A drone's rear right arm is a trough 13.5 mm wide, open on its lower side, and needs closing. Distances run inboard from the rotor axis, heights from the arm's lower face. A 10 × 20 mm motor lies from 13.5 to 33.5 mm with its axis 4 mm up, so the can stands 1 mm out of the trough. The cover must hold it against 2.2 mN m of reaction and let out about 3 W of heat. From 64 to 75.5 mm the lower face climbs 8.8 mm to the root. Screw bosses with 1.1 mm pilots stand at 43.3 and 77.5 mm, 0.3 and 2.1 mm from the arm's middle toward the nose, their tops 2.1 mm above the local face. A pod 24 mm across surrounds the rotor axis, with a 4.8 mm gap in its wall toward the arm; its cap goes on afterwards. Two ears for the cap's screws, up to 5 mm across, stand at 11.2 mm, 7.2 mm to each side of the arm's middle. At 90 mm, 6.5 mm toward the nose, is a hinge ring 12 mm across. A light strip 17 mm long wraps the tail-side edge at 53.5 mm. Make 50,000 a year.

The cover is a 1.2 mm ABS skin that follows the arm's lower face and its climb to the root. It is 0.15 mm smaller than the trough's outline on each side, and it is cut round the pod, the ears and the hinge ring.

The motor stands proud, so a hood 3 mm high covers it. Two ribs inside are shaped to the can, 0.02 mm under its radius, and clamp it. At 5 mm radius the 2.2 mN m needs only 0.44 N of friction. Between the ribs 0.9 mm stays free over the can for a squeezed foam pad. Mouldings can vary by more than the ribs' 0.02 mm, so the pad must be able to hold the can alone: with friction of 0.3 at pad and arm it has to press with 0.73 N, or 22 kPa on its 12 × 2.8 mm. Eight slots in the hood let the heat out.

At the pod end a tongue, 4.4 mm wide, enters the gap in the wall and is caught under the cap, so two 1.4 mm screws are enough for the rest. Their heads, 1.16 mm high, sit in wells 1 mm deep and stand 0.16 mm proud. A notch in the edge takes the light strip. Every feature lies along one pull, so the mould needs no slides.

The part in CadQuery (millimetres):

```python
"""Rear right cover, drawn as the rear left one and mirrored.

Origin on the rotor axis at the arm's lower face; x runs outboard and z down.
y runs toward the nose as drawn, and toward the tail once mirrored.
"""

import math
import cadquery as cq

WALL = 1.2
RIB = 1.0
PIN_DRAFT = 0.6
SHUT_OFF = 3  # where cavity and core close on each other
PLAY = 0.1
CLEAR, HEAD_ROOM, WELL_D = 1.7, 2.85, 4.9  # thread-forming screws
ARM_LENGTH = 90  # fold axis to rotor axis, along the arm
ARM_OFFSET = 6.5  # fold axis beside the arm's middle
ARM_HALF = 6.75
ARM_WALL = 1.1
ROOT_Z = -8.8
ROOT_PLAN = [(-64, ARM_HALF, 20), (-86, 9.3), (-91.5, 1.7), (-64, -ARM_HALF, 20)]
CRANK = (-64, -75.5)
RING_R = 6
POD_R = 12
POD_RIM = 0.4
EAR = (-11.2, 7.2)
EAR_D = 5
HUMP_HALF, HUMP_TOP, HUMP_END = 5.6, 3, -39.2
SLOTS, SLOT_Y, SLOT_W = [(-35.5, 3.4), (-28.2, 5.4), (-20.4, 5.4), (-14.7, 2.2)], 2.5, 1.7
COVER_SEAT, COVER_BOSS = 1.0, 2.1  # under the cover's face
COVER_SCREWS = [(-43.3, 0.3, 0), (-77.5, 2.1, ROOT_Z)]
STRIP_X = -53.5
STRIP_L = 17
STRIP_W = 3.9
MOTOR_D, MOTOR_L, MOTOR_FACE, MOTOR_Z = 10, 20, -13.5, -4
CRADLE_X = (-16.9, -32.2)


def outline(corners, inset=0.0):
    """A closed wire through corners (x, y, radius), moved inward by inset."""
    points = [cq.Vector(c[0], c[1], 0) for c in corners]
    way = math.copysign(1, sum(a.cross(b).z for a, b in zip(points, points[1:] + points[:1])))
    turns = []
    for k, corner in enumerate(corners):
        a = (points[k] - points[k - 1]).normalized()
        b = (points[(k + 1) % len(points)] - points[k]).normalized()
        turn = math.atan2(a.cross(b).z, a.dot(b))
        at = points[k] + cq.Vector(-a.y - b.y, a.x + b.x, 0) * (way * inset / (1 + a.dot(b)))
        radius = max(corner[2] - inset * math.copysign(1, turn * way), 0.2) if len(corner) > 2 and corner[2] else 0
        reach = radius * math.tan(abs(turn) / 2)
        turns.append((at - a * reach, a, at + b * reach, radius))
    edges = []
    for (start, heading, end, radius), following in zip(turns, turns[1:] + turns[:1]):
        if radius:
            edges.append(cq.Edge.makeTangentArc(start, heading, end))
        edges.append(cq.Edge.makeLine(end, following[0]))
    return cq.Wire.assembleEdges(edges)


def rect(x0, x1, y0, y1, r=0):
    return [(x0, y0, r), (x1, y0, r), (x1, y1, r), (x0, y1, r)]


def centred(x, y, w, h, r=0):
    return rect(x - w / 2, x + w / 2, y - h / 2, y + h / 2, r)


def slope(angle):
    return math.tan(math.radians(angle))


def prism(corners, z0, z1, draft=0.0, inset=0.0, on="XY"):
    """An outline drawn out from z0, where it has its size, to z1, with draft."""
    foot = outline(corners, inset).moved(cq.Location(cq.Vector(0, 0, z0)))
    if draft:
        end = outline(corners, inset + abs(z1 - z0) * slope(draft)).moved(cq.Location(cq.Vector(0, 0, z1)))
        solid = cq.Solid.makeLoft([foot, end], True)
    else:
        solid = cq.Solid.extrudeLinear(foot, [], cq.Vector(0, 0, z1 - z0))
    return cq.Workplane(obj=solid.moved(cq.Location(cq.Plane.named(on))))


def across(corners, inset=0.0):
    """A side outline (y, z) drawn out along x."""
    return prism(corners, -100, 100, inset=inset, on="YZ")


def along(corners, inset=0.0):
    """A cross section (x, z) drawn out along y."""
    return prism(corners, 100, -100, inset=inset, on="XZ")


def pin(x, y, z0, z1, d, draft=0.0):
    """A round pin or hole, d across at z0 and slimmer toward z1."""
    height = abs(z1 - z0)
    foot, way = cq.Vector(x, y, z0), cq.Vector(0, 0, math.copysign(1, z1 - z0))
    if draft:
        solid = cq.Solid.makeCone(d / 2, d / 2 - height * slope(draft), height, foot, way)
    else:
        solid = cq.Solid.makeCylinder(d / 2, height, foot, way)
    return cq.Workplane(obj=solid)


def post(x, y, tip, root, d):
    """A boss, d across at its tip and stouter toward its root."""
    return pin(x, y, tip, root, d, -PIN_DRAFT)


def hump(inset):
    """The cover's hood over the motor."""
    section = [
        (HUMP_HALF + 0.2, -3),
        (HUMP_HALF - 0.3, HUMP_TOP, 3.4),
        (-HUMP_HALF + 0.3, HUMP_TOP, 3.4),
        (-HUMP_HALF - 0.2, -3),
    ]
    side = [
        (HUMP_END - 1.3, -3),
        (HUMP_END + 1.4, HUMP_TOP + 1),
        (MOTOR_FACE + PLAY + ARM_WALL if inset else -10, HUMP_TOP + 1),
        (MOTOR_FACE + 0.25 + ARM_WALL if inset else -10, -3),
    ]
    return across(section, inset).intersect(along(side, inset))


# the arm's plan, one wall thick under the cranked face
arm_plan = [(-4, -ARM_HALF), (-4, ARM_HALF), *ROOT_PLAN]
side = [(60, 0), (CRANK[0], 0), (CRANK[1], ROOT_Z), (-160, ROOT_Z), (-160, -60), (60, -60)]
band = along(side).cut(along(side, WALL))
cover = (
    prism(arm_plan, 1, -12, inset=0.15)
    .cut(pin(-ARM_LENGTH, ARM_OFFSET, 1, -12, 2 * RING_R + 0.3))
    .intersect(band)
    .union(hump(0).intersect(prism(rect(-50, 0, -9, 9), -WALL, 5)))
)

# room for the pod and its ears
cover = cover.cut(post(0, 0, -3, 5, 2 * POD_R + 0.1))
for y in (-EAR[1], EAR[1]):
    cover = cover.cut(post(EAR[0], y, -3, 5, EAR_D + 0.1))

# tongue under the pod cap and screw wells
cover = cover.union(prism(rect(-12.6, -10.2, -2.2, 2.2), -WALL, POD_RIM - 0.05))
for x, y, z in COVER_SCREWS:
    cover = cover.union(pin(x, y, z - WALL / 2, z - COVER_BOSS, WELL_D))
cover = cover.cut(hump(ARM_WALL))

# ribs that cradle the motor
motor_bed = cq.Workplane("YZ", origin=(MOTOR_FACE - MOTOR_L - PLAY, 0, MOTOR_Z)).circle((MOTOR_D - 0.04) / 2).extrude(MOTOR_L + 2 * PLAY)
for x in CRADLE_X:
    rib = prism(centred(x, 0, RIB, 10), -0.4, HUMP_TOP, -PIN_DRAFT)
    cover = cover.union(rib.intersect(hump(0.3)).cut(motor_bed))

# each screw's head room from its seat to the outside, and its clearance hole through the floor
for x, y, z in COVER_SCREWS:
    seat = z - COVER_SEAT
    cover = cover.cut(post(x, y, seat, z + 0.5, HEAD_ROOM)).cut(pin(x, y, seat, seat - 2 * WALL, CLEAR))

# light strip, cooling slots and dimple
cover = cover.cut(prism(centred(STRIP_X, -ARM_HALF, STRIP_L + 0.2, 2 * STRIP_W + 0.2), -2, 1))
for x, length in SLOTS:
    for y in (-SLOT_Y, SLOT_Y):
        cover = cover.cut(prism(centred(x, y, length + 0.2, SLOT_W + 0.2, SLOT_W / 2), HUMP_TOP + 1, 0.6, SHUT_OFF))
cover = cover.cut(pin(-61.3, 1.2, 0.1, -0.25, 2.8, 62))

result = cover.mirror("XZ")
```
